Upper housing of a round floor robot. Datum: disc centre on the floor, y forward, z up, mm.
- Goes over a chassis plate of radius 112.7 with 15 wide tabs front and rear, up to z 6.
- Eight chassis towers, radius 100, first at 22.5°, tops at z 42, take 2 mm screws from below.
- Seals an air path on 5 wide foam on the fan cover (z 48.8), 3 thick, squeezed to 2. The foam's centreline runs 29.5 round the line (0,-34.5) to (60,0).
- Holds down a board, top z 47.6, at (±14,101).
- Passes a 16 button with an 18.4 flange (top z 57.4) at y 84, and 3 mm lamps at (±7,96).
- Front: USB grip 10.6 x 8.5, centre z 48.85. Rear: fan outlet, z 36.5 to 47.3.
- At +x: chassis jambs 50 wide, below z 30; drawer front 48.8 wide, top z 39, pulled by a fingertip.
- 100 N on top. Within 260 diameter, 70 high. 200,000 a year.

One closed cover has to locate, seal and carry a hand, so I mould it in ABS, parted at the skirt's edge, with slides only for the USB port and the exhaust slots.

The skirt is 1.8 mm thick with an inner radius of 113.2, which clears the chassis by 0.5. Notches 15.4 wide take the tabs and stop the shell turning. Eight bosses hang from the roof to the towers at z 42.

The roof, also 1.8 mm, is too limp for 100 N by itself. A 1.2 mm wall follows the foam's line down to z 50.8. It seals the air path, passes under the roof's centre and lands on the fan cover under load. Two ribs end 0.2 above the board.

The button's hole is about 17 mm, smaller than its flange, so the button stays captive. Above the drawer a notch 26 wide and 17 high admits a fingertip. It weakens the shoulder, so a 5 mm deep rib ties the roof behind it.

CAD program (build123d, mm):

```python
"""Top shell."""

from math import cos, radians, sin, tan
from build123d import *

DRAFT, RIB_DRAFT = 1, 0.6
WALL, RIB = 1.5, 1.2
PILOT_D = 1.8
BOSS_D = 4.6
SHELL_PILOT_D = 1.6
RADIUS, HEIGHT = 115, 62
TAB_W = 15
PLATE_Z = 6
TOWER_R, TOWER_COUNT = 100, 8
TOWER_Z = 42
SHELL_WALL, NOTCH_W = 1.8, 52
SKIRT_Z, SHOULDER_R, CEILING_Z, PANEL_R, PANEL_Z = 4.5, 10, 59.8, 101, 61.6
FINGER_W, FINGER_Z, LINTEL_H = 26, 56, 5  # notch for a fingertip, 17 high above the drawer's front
VENT_COUNT, VENT_W, VENT_PITCH = 5, 3, 4.8
DRAWER_GAP = 0.3
FRONT_Z = 39
FAN_Y, DECK_Z, SCROLL_Z = -34.5, 35, 47.3
RISER_X = 60
CHANNEL_R = 29.5
FOAM_FITTED = 2
DECK_TOP_Z, FAN_COVER_Z = DECK_Z + WALL, SCROLL_Z + WALL
BUTTON_Y = 84
BUTTON_D = 16
BUTTON_Z = 56.2
BUTTON_PLAY = 0.5
BOARD_Z = 46
BOARD_T = 1.6
BOARD_RESTS = [(-14, 17), (14, 17)]
LAMPS = [(-7, 12), (7, 12)]
USB_H = 2.5
USB_OPENING = (12, 9.4)
BOARD_TOP_Z = BOARD_Z + BOARD_T
UP = (Align.CENTER, Align.CENTER, Align.MIN)
DOWN = (Align.CENTER, Align.CENTER, Align.MAX)
CUT, KEEP = Mode.SUBTRACT, Mode.INTERSECT


def level(z):
    return Plane.XY.offset(z)


def lean(height, angle=DRAFT):
    """How far a drafted wall leans over that height."""
    return height * tan(radians(angle))


def polar(r, angle):
    return r * cos(radians(angle)), r * sin(radians(angle))


def drafted(height, angle=RIB_DRAFT, mode=Mode.ADD, sketch=None):
    """Extrudes the last sketch up or down; its walls lean in by the draft angle."""
    solids = []
    for solid in extrude(sketch, amount=height, dir=(0, 0, 1), mode=Mode.PRIVATE).solids():
        box = solid.bounding_box()
        start = Plane((0, 0, box.min.Z if height > 0 else box.max.Z), z_dir=(0, 0, height))
        solids.append(solid.draft([f for f in solid.faces() if abs(f.normal_at().Z) < 0.01], start, angle))
    return add(solids, mode=mode)


def screw_bosses(places, root_z, face_z, floor_z, d=BOSS_D, pilot=PILOT_D):
    """Bosses from root_z to face_z, each with a pilot hole to floor_z and a lead-in."""
    way = 1 if face_z > root_z else -1
    with BuildSketch(level(root_z)) as roots, Locations(*places):
        Circle(d / 2 + lean(abs(face_z - root_z), RIB_DRAFT))
    drafted(face_z - root_z, sketch=roots.sketch)
    with BuildPart(mode=Mode.PRIVATE) as hole:
        depth, mouth = abs(face_z - floor_z), pilot / 2 + 0.02
        Cone(mouth - lean(depth, RIB_DRAFT), mouth, depth, align=DOWN)
        Cone(mouth - 0.1, mouth + 0.3, 0.4, align=DOWN)
    add([Location((x, y, face_z), (90 - 90 * way, 0, 0)) * hole.part for x, y in places], mode=CUT)


def shifted(places, dy):
    return [(x, y + dy) for x, y in places]


TOWERS = [polar(TOWER_R, (k + 0.5) * 360 / TOWER_COUNT) for k in range(TOWER_COUNT)]


def shell_notches():
    """What is cut from the skirt's edge: the drawer's doorway with its finger notch, and the two tabs' places."""
    with BuildPart() as notches:
        with BuildSketch(Plane.YZ.offset(RADIUS - 12)):
            with Locations((0, SKIRT_Z)):
                Trapezoid(NOTCH_W, FRONT_Z + DRAWER_GAP - SKIRT_Z, 90 - DRAFT, align=(Align.CENTER, Align.MIN))
            with Locations((0, FRONT_Z)):
                Trapezoid(FINGER_W, FINGER_Z - FRONT_Z, 80, align=(Align.CENTER, Align.MIN))
        extrude(amount=16)
        fillet(notches.edges().filter_by(Axis.X).group_by(Axis.Z)[-1], 8)
        with Locations((0, RADIUS, SKIRT_Z), (0, -RADIUS, SKIRT_Z)):
            Box(TAB_W + 0.4, 8, PLATE_Z + 0.1 - SKIRT_Z, align=UP)
    return notches.part


def shell_ports():
    """The charging port in front and the exhaust slots behind."""
    with BuildPart() as ports:
        with BuildSketch(Plane.XZ.offset(4 - RADIUS)):
            with Locations((0, BOARD_TOP_Z + USB_H / 2)):
                RectangleRounded(*USB_OPENING, 2)
        extrude(amount=-8)
        with BuildSketch(Plane.XZ.offset(RADIUS - 4)):
            with Locations((0, (DECK_TOP_Z + SCROLL_Z) / 2)), GridLocations(VENT_PITCH, 0, VENT_COUNT, 1):
                SlotOverall(SCROLL_Z - DECK_TOP_Z, VENT_W, rotation=90)
        extrude(amount=8)
    return ports.part


def channel(radius):
    """The outline that holds the riser and the fan's inlet."""
    with BuildSketch() as outline:
        SlotCenterPoint((RISER_X / 2, FAN_Y / 2), (RISER_X, 0), 2 * radius)
    return outline.sketch


def shell_room():
    with BuildPart() as room:
        with BuildSketch(level(SKIRT_Z)):
            Circle(RADIUS - SHELL_WALL)
        drafted(CEILING_Z - SKIRT_Z, DRAFT)
        fillet(room.edges().sort_by(Axis.Z)[-1], SHOULDER_R - SHELL_WALL)
    return room.part


with BuildPart() as shell:
    with BuildSketch(level(SKIRT_Z)):
        Circle(RADIUS)
    drafted(HEIGHT - SKIRT_Z, DRAFT)
    fillet(shell.edges().sort_by(Axis.Z)[-1], SHOULDER_R)
    with Locations((0, 0, HEIGHT)):
        Cone(PANEL_R - 1, PANEL_R, HEIGHT - PANEL_Z, align=DOWN, mode=CUT)
    add(shell_room(), mode=CUT)
    screw_bosses(TOWERS, CEILING_Z, TOWER_Z, CEILING_Z - 0.5, BOSS_D - 0.4, SHELL_PILOT_D)
    with BuildPart():  # a rib ties the shoulder together over the finger notch
        with BuildSketch(level(CEILING_Z + 0.2)):
            with Locations((PANEL_R, 0)):
                Rectangle(RIB + 0.2, RADIUS)
        drafted(-LINTEL_H)
        add(Pos(0, 0, 0.4) * shell_room(), mode=KEEP)
    # wall of the air channel from the riser to the fan
    with BuildSketch(level(CEILING_Z)):
        add(channel(CHANNEL_R + RIB / 2))
        add(channel(CHANNEL_R - RIB / 2), mode=CUT)
    drafted(FAN_COVER_Z + FOAM_FITTED - CEILING_Z)
    # ribs that keep the board's front on its pillars; holes with lead-ins for the button and the lamps
    with BuildSketch(level(CEILING_Z)):
        with Locations(*shifted(BOARD_RESTS, BUTTON_Y)):
            RectangleRounded(RIB + 0.1, 4, 0.4)
    drafted(BOARD_TOP_Z + 0.2 - CEILING_Z)
    guide_z, guide_r = BUTTON_Z + RIB + BUTTON_PLAY, BUTTON_D / 2 + BUTTON_PLAY
    with Locations((0, BUTTON_Y, guide_z)):
        Cylinder(guide_r + WALL, CEILING_Z - guide_z, align=UP)
        Cone(guide_r, guide_r - 0.07, HEIGHT - guide_z, align=UP, mode=CUT)
        Cone(guide_r + 0.4, guide_r - 0.1, 0.8, align=UP, mode=CUT)
    with Locations(*[(x, y, CEILING_Z) for x, y in shifted(LAMPS, BUTTON_Y)]):
        Cylinder(1.8, HEIGHT - CEILING_Z, align=UP, mode=CUT)
        Cone(2.4, 1.7, 0.8, align=UP, mode=CUT)
    add(shell_notches(), mode=CUT)
    add(shell_ports(), mode=CUT)

result = shell.part
```
